Design the rear cover of a servo motor in a robot's elbow. Depths are from the rear face of the motor can.

- Can: 112 mm outside, 94.08 mm bore, four M4 threads on a 103 mm circle.
- The winding ends 3 mm inside the can and is 65 mm across inside.
- Rotor bearing, 35 x 55 x 10 mm: its front face is 6.5 mm inside the can. It must slide, and a wave spring 1.5 mm thick when fitted pushes it forward with 400 N.
- A 94 mm brake sits on the rear, with three M4 screws on an 84 mm circle. They reach 9 mm into the cover. It holds 5.5 N m.
- A carrier for the drive electronics is held by four more M4 screws on the 103 mm circle, and sheds heat through the cover. Its skirt, 112 mm inside, laps 3 mm over the cover's rim, which centres the carrier and the encoder's reader in it.
- 300 a year.

Bearing seat and can must share one axis, so both fits are turned in one clamping. 6061-T6 aluminium suits this and carries the electronics' heat to the can.

A 94.02 mm spigot, 2 mm long, centres the cover in the can and stays 1 mm clear of the winding. From it a 61 mm hub reaches forward inside the winding, with 2 mm of clearance around it. This lets the bearing start inside the winding and keeps the motor short.

The seat is 55.015 mm, a sliding fit. It is 11.5 mm deep, for the bearing and its spring, and a 2 mm lip behind takes the 400 N.

The flange is 7 mm thick. Its rim is turned to 111.94 mm in the same clamping as the seat, and centres the carrier's skirt. Four clearance holes take the screws into the can, and four threads between them hold the carrier. The brake's three threads run through flange and spigot, which gives the full 9 mm. Its torque puts only about 44 N across each screw.

The model, in FreeCAD:

```python
"""Medium end shield: the motor's rear cover. z runs rearward along the motor's axis, and the can's rear face is at z = 102."""

import FreeCAD as App
import Part
from FreeCAD import Vector
from math import cos, radians, sin

PILOT_PLAY = 0.06  # on the diameter, off the shaft
BOND_PLAY = 0.08
BEARING_PLAY = 0.015  # the bearing's outer ring slides in its H6 seat, and the wave spring pushes it forward, off the lip
EDGE = 0.5  # lead-in chamfer
CLEARANCE = {3: 3.4, 4: 4.5, 5: 5.5, 6: 6.6, 8: 9, 10: 11, 12: 13.5}
SPLINE_Z = 2
STATOR_GAP, SHIELD_PILOT, LIP, SPRING_T = 3, 2, 2, 1.5
SHIELD_ANGLES, BRAKE_ANGLES, LEG_ANGLES = (45, 135, 225, 315), (90, 210, 330), (0, 90, 180, 270)

gear_w = 42
flange_t = 8
can_d, can_pcd, shield_t, shield_screw, leg_screw = 112, 103, 7, (4, 16), (4, 35)
stator_d, stack, winding = 94, 26, 9
bearing_d, bearing_w = 55, 10
seal_d = 47
brake_pcd, brake_screw = 84, (4, 30)

gear_end = SPLINE_Z + gear_w
shoulder = gear_end + flange_t
stack_z = shoulder + STATOR_GAP + winding
can_end = stack_z + stack + winding + STATOR_GAP
shield_end = can_end + shield_t
rear_bearing = shield_end - LIP - SPRING_T - bearing_w


def polar(radius, angle):
    return radius * cos(radians(angle)), radius * sin(radians(angle))


def circle_of(pcd, angles, z=0):
    return [Vector(*polar(pcd / 2, a), z) for a in angles]


def half_section(*corners):
    """Half a round piece's section from (diameter, z) corners; a third number chamfers that corner."""
    points = []
    for before, corner, after in zip(corners[-1:] + corners[:-1], corners, corners[1:] + corners[:1]):
        here = Vector(corner[0] / 2, 0, corner[1])
        if len(corner) == 2:
            points.append(here)
        else:
            points += [here + (Vector(other[0] / 2, 0, other[1]) - here).normalize() * corner[2] for other in (before, after)]
    return Part.Face(Part.makePolygon(points + points[:1]))


def bores(points, d, depth):
    """Round holes down from the given points, to a depth."""
    return [Part.makeCylinder(d / 2, depth, p, Vector(0, 0, -1)) for p in points]


def shield_section():
    pilot, hub, seat, rim = stator_d + BOND_PLAY - PILOT_PLAY, bearing_d + 6, bearing_d + BEARING_PLAY, can_d - PILOT_PLAY
    return half_section((seat, rear_bearing, EDGE), (hub, rear_bearing, EDGE), (hub, can_end - SHIELD_PILOT), (pilot, can_end - SHIELD_PILOT, EDGE),
                        (pilot, can_end), (rim, can_end, EDGE), (rim, shield_end, EDGE), (seal_d, shield_end, EDGE),
                        (seal_d, shield_end - LIP), (seat, shield_end - LIP))


piece = shield_section().revolve(Vector(0, 0, 0), Vector(0, 0, 1), 360)
holes = bores(circle_of(can_pcd, SHIELD_ANGLES, shield_end), CLEARANCE[shield_screw[0]], shield_t)
holes += bores(circle_of(can_pcd, LEG_ANGLES, shield_end), leg_screw[0], shield_t)
holes += bores(circle_of(brake_pcd, BRAKE_ANGLES, shield_end), brake_screw[0], shield_t + SHIELD_PILOT)

result = piece.cut(holes).removeSplitter()
Part.show(result)
```
